Four equal wheels carry the two rubber tracks of a 150 g toy tank. Design the visible outer part. A separate drum closes it toward the body. Distances are outward from the body's side, in mm.

- Steel axle: 2.0 diameter with a raised knurl, tip at 8.0. The bearing ends at 0.1.
- Drum: 30.4 outside diameter, ends at 7.5, with a 34.2 flange at 4.2 to 5.2. It has three 2.2 sockets on a 9.5 radius, open at 8.6 and 5.5 deep. Its web, at 1.4 to 2.6, has a 4.4 hole in the middle for the hub to pass.
- Band: 8 wide, centred at 9.7, underside at radius 16.4, lugs running at radius 15.2. It pulls with 3.4 N.
- The floor is 18.7 below the axle. Nothing may reach beyond 25.
- A 6.32 diameter cap will cover the hub.
- Torque: up to 50 mN m.
- 400,000 a year; drops from 1 m.

At 400,000 a year this is injection moulded black ABS, shaped so that a plain two-plate mould opens along the axle.

The barrel carries on the drum's 30.4 mm surface from 7.5 to 14.2 mm, so most of each lug runs on the wheel itself. Outside it, a rim of 17.1 mm radius stands 0.7 mm above the band's underside and keeps the track on. It still clears the floor.

The hub is a long tube with a 1.98 mm bore, 7.7 mm deep, which gives the knurl length to bite. The bore is blind: its 1.4 mm floor stops the wheel on the axle's tip, so every wheel sits at the same place. A recess outside takes the cap.

Six flared spokes join hub and rim, each with a ridge that brings the thin waist to about 1.6 mm. Three pegs reach back into the drum's sockets and line the two up for gluing.

The part in build123d (millimetres):

```python
"""Wheel, about its axle. z runs outward from the tank's middle; the body's side is at z = 30."""

import math
from build123d import *

DRAFT = 1.0
RIB_DRAFT = 0.7
LEAD = 0.3  # the lead-in of the axle's bore
AXLE_D = 2.0
AXLE_END = 38.0
BORE_FLOOR = 1.4
KNURL_BITE = 0.02
RIM_R = 17.1
DRUM_R = 15.2
BARREL_R = 13.5
HUB_IN = 30.3
DRUM_JOINT = 37.5
SPOKE_BACK = 40.5
RIM_IN = 44.2
WHEEL_FACE = 48.5
SPOKES, SPOKE_END, HUB_R, PEG_R, PEG_D = 6, 42.9, 5.4, 9.5, 2.0
SPOKE_DISH = ((3.5, SPOKE_BACK + 0.1), (14.2, SPOKE_END))  # their backs (r, z)
HUB_TOP, CAP_D, CAP_SEAT = 43.7, 6.4, 41.7


def post(at, d, length, way=(0, 0, 1), draft=RIB_DRAFT):
    """A boss or a cored hole of diameter d where it starts, which narrows by its draft."""
    plane, tip = Plane(origin=at, z_dir=way), d / 2 - length * math.tan(math.radians(draft))
    return Solid.make_cone(d / 2, tip, length, plane) if draft else Solid.make_cylinder(d / 2, length, plane)


def figure(edges):
    """A face from lines (two points) and arcs (three points)."""
    return Face(Wire([Edge.make_line(*e) if len(e) == 2 else Edge.make_three_point_arc(*e) for e in edges]))


def polygon(points):
    return Face(Wire.make_polygon(points))


def lathe(points):
    """A solid of revolution about z from its section (r, z)."""
    return Solid.revolve(Plane.XZ * polygon(points), 360, Axis.Z)


def bore(at, d, length, way=(0, 0, 1), both_ends=False):
    """A plain hole with a lead-in where it starts."""
    r = d / 2
    far = [(r, length - LEAD), (r + LEAD, length)] if both_ends else [(r, length)]
    return Plane(origin=at, z_dir=way) * lathe([(0, 0), (r + LEAD, 0), (r, LEAD), *far, (0, length)])


def spoke(root, waist, tip):
    """A flared spoke along x, by its half widths at hub, waist and rim."""
    side = [(3, root), (7.5, waist), (BARREL_R + 0.5, tip)]
    other = [(x, -y) for x, y in side[::-1]]
    return figure([side, (side[-1], other[0]), other, (other[-1], side[0])])


face = WHEEL_FACE
rim = [((DRUM_R, DRUM_JOINT), (DRUM_R + 0.1, RIM_IN)), ((DRUM_R + 0.1, RIM_IN), (RIM_R, RIM_IN)), ((RIM_R, RIM_IN), (RIM_R - 0.05, face - 1.3)),
       ((RIM_R - 0.05, face - 1.3), (RIM_R - 0.45, face - 0.37), (RIM_R - 1.35, face)), ((RIM_R - 1.35, face), (15, face)),
       ((15, face), (14.7, face - 0.3)), ((14.7, face - 0.3), (14.6, face - 1.6)), ((14.6, face - 1.6), (BARREL_R + 0.1, face - 2.3)),
       ((BARREL_R + 0.1, face - 2.3), (BARREL_R, SPOKE_END)), ((BARREL_R, SPOKE_END), (BARREL_R + 0.08, DRUM_JOINT)),
       ((BARREL_R + 0.08, DRUM_JOINT), (DRUM_R, DRUM_JOINT))]
top = [(14.2, SPOKE_END + 1.8), (7, SPOKE_BACK + 1.9), (3.5, SPOKE_BACK + 1.6)]
dish = lambda rise: lathe([(r, z + rise) for r, z in (*SPOKE_DISH, *top)])
blade, ridge = (Solid.extrude(Pos(0, 0, SPOKE_BACK) * spoke(*w), (0, 0, 5)) & dish(h) for w, h in (((1.9, 1.5, 3.4), 0), ((0.8, 0.5, 1.3), 0.55)))
with BuildPart() as wheel:
    revolve(Plane.XZ * figure(rim), Axis.Z)
    add(lathe([(0, HUB_IN), (2.1, HUB_IN), (2.25, SPOKE_BACK), (HUB_R, SPOKE_BACK), (HUB_R, SPOKE_BACK + 1.4), (4, HUB_TOP), (0, HUB_TOP)]))
    with PolarLocations(0, SPOKES):
        add(blade + ridge)
    with PolarLocations(0, SPOKES):
        add([post((12.2, y, SPOKE_END + 0.8), 0.8, 2, draft=0) for y in (-1.65, 1.65)], mode=Mode.SUBTRACT)
    with PolarLocations(PEG_R, SPOKES // 2):
        add(post((0, 0, SPOKE_BACK + 1.8), PEG_D + 0.1, 6.8, (0, 0, -1)))
    add([post((0, 0, CAP_SEAT), CAP_D, 3, draft=0), bore((0, 0, HUB_IN), AXLE_D - KNURL_BITE, AXLE_END - HUB_IN)], mode=Mode.SUBTRACT)
    add(post((0, 0, AXLE_END + BORE_FLOOR), AXLE_D + 0.3, 4, draft=-DRAFT), mode=Mode.SUBTRACT)

result = wheel.part
```
